The user closes a centrifuge rotor's lid by hand with this part, which stays in the lid when the lid is taken off. Heights are from the lid's top face at its hole, with the lid shut.
- Lid: 38.3 mm hole, 3 mm thick, countersunk to 42.2 mm for an O-ring on the stem. The hole lies in a well 72 mm across, widening to 94 mm at 14 mm height. A 1.3 mm washer, 50 mm across, goes between.
- The part slides at least 4 mm through the lid, then lifts it by a 1 mm washer underneath.
- Post: M30 x 1.5 outside thread from -16.4 to -11.7 mm. Below it is a smooth 32 mm land from -23.2 to -20.2 mm, to be sealed against leaks. A flange lies at -24.7 mm.
- Shaft nut: 16 mm head, top at 5.8 mm, turned by a key with the lid shut.
- Hand torque: at most 2.5 N·m, within five turns.
- 15,000 rpm; autoclaving.
- Quantity: 1,000 a year.

A grip on a hollow stem does everything here. The 38 mm stem passes the lid's hole and ends 1 mm above the flange. Its M30 thread is 7 mm long and starts 6 mm up, so at most four turns separate first contact from tight.

Below the thread, a 32.2 mm mouth slides over the post's land. Its groove of 34.6 mm leaves 1.3 mm for a 1.5 mm O-ring, a 13% squeeze that stays easy to turn.

A groove outside the stem takes a spiral circlip. It sits low enough for 4.5 mm of slide before its washer meets the lid, and the thread that remains then lifts the lid.

The grip is 59 mm across with eight flutes. Their roots, at 52.5 mm, still cover the 50 mm washer. A 21 mm bore clears the nut, and a recess 8 mm deep leaves the nut's head standing 1.5 mm proud for the key.

I turn it from 6061-T6, mill the flutes with a cutter smaller than their 18 mm radius, and anodise it.

CAD program (build123d, mm):

```python
"""Knob; heights from the underside of its grip, 1.3 mm above the lid's top face at its hole when tight."""

from build123d import *

EDGE = 0.5
POST_D = 30
POST_PITCH = 1.5
WELL_Z = 3  # this, HOLE_Z and KNOB_Z are heights from the lid's lower edge
LID_T = 2
HOLE_BOSS_H = 1
HOLE_Z = WELL_Z - LID_T - HOLE_BOSS_H
KNOB_D, KNOB_H, KNOB_BORE = 59, 11, 21
RECESS_D, RECESS_DEPTH, RECESS_ROUND = 47, 8, 2
FLUTES, FLUTE_R, FLUTE_ROOT_D, LOBE_ROUND = 8, 18, 52.5, 2
STEM_D, STEM_L = 38, 25
MOUTH_D, MOUTH_L, MOUTH_LEAD = 32.2, 6, 0.4  # slides over the post's smooth land
GLAND_D, GLAND_Z, GLAND_W = 34.6, 1.2 - STEM_L, 2  # groove of the post seal
KNOB_THREAD_L, KNOB_RELIEF_D, KNOB_RELIEF_W = 7, 30.5, 3
WASHER_T = 1
THRUST_T = 1.3
CLIP_GROOVE_D, CLIP_SLOT = 36, 1.85  # groove to DIN 471 38
CLIP_T = 1.7
KNOB_TURNS = 3
KNOB_Z = WELL_Z + THRUST_T
CLIP_Z = HOLE_Z - KNOB_Z - KNOB_TURNS * POST_PITCH - WASHER_T - CLIP_T


def outline(corners):
    """A closed outline through (x, y) or (x, y, radius) corners."""
    with BuildSketch() as sketch:
        Polygon(*[corner[:2] for corner in corners], align=None)
        for x, y, radius in (corner for corner in corners if len(corner) == 3):
            fillet(sketch.vertices().sort_by_distance((x, y, 0))[0], radius)
    return sketch.sketch


def turned(*corners):
    """The solid of revolution of a half section in (radius, height)."""
    with BuildPart() as solid:
        with BuildSketch(Plane.XZ):
            add(outline(corners))
        revolve(axis=Axis.Z)
    return solid.part


KNOB_RECESS = [(RECESS_D / 2 + EDGE, KNOB_H), (RECESS_D / 2, KNOB_H - EDGE), (RECESS_D / 2, KNOB_H - RECESS_DEPTH, RECESS_ROUND), (KNOB_BORE / 2, KNOB_H - RECESS_DEPTH, EDGE)]
KNOB_STEM = [(STEM_D / 2, 0), (STEM_D / 2, EDGE - STEM_L), (STEM_D / 2 - EDGE, -STEM_L)]
KNOB_THREAD_Z = MOUTH_L - STEM_L
KNOB_RELIEF_Z = KNOB_THREAD_Z + KNOB_THREAD_L


def grip_outline():
    with BuildSketch() as grip:
        Circle(KNOB_D / 2)
        with PolarLocations(FLUTE_ROOT_D / 2 + FLUTE_R, FLUTES, start_angle=180 / FLUTES):
            Circle(FLUTE_R, mode=Mode.SUBTRACT)
        fillet(grip.vertices(), LOBE_ROUND)
    return grip.sketch


with BuildPart() as knob:
    extrude(grip_outline(), KNOB_H)
    chamfer(knob.edges().group_by(Axis.Z)[-1], EDGE)
    add(turned((0, 0), *KNOB_STEM, (0, -STEM_L)))
    add(turned((0, KNOB_H), *KNOB_RECESS, (KNOB_BORE / 2, -STEM_L), (0, -STEM_L)), mode=Mode.SUBTRACT)
    with Locations(Pos(Z=-STEM_L) * Rot(X=180)):
        CounterSinkHole(MOUTH_D / 2, MOUTH_D / 2 + MOUTH_LEAD, MOUTH_L, 60)
        Hole(POST_D / 2, MOUTH_L + KNOB_THREAD_L)
    with Locations((0, 0, KNOB_RELIEF_Z + KNOB_RELIEF_W / 2)):
        Cylinder(KNOB_RELIEF_D / 2, KNOB_RELIEF_W, mode=Mode.SUBTRACT)
    with Locations((0, 0, GLAND_Z + GLAND_W / 2)):
        Cylinder(GLAND_D / 2, GLAND_W, mode=Mode.SUBTRACT)
    with BuildSketch(Plane.XY.offset(CLIP_Z)):
        Circle(STEM_D)
        Circle(CLIP_GROOVE_D / 2, mode=Mode.SUBTRACT)
    extrude(amount=CLIP_SLOT, mode=Mode.SUBTRACT)

result = knob.part
```
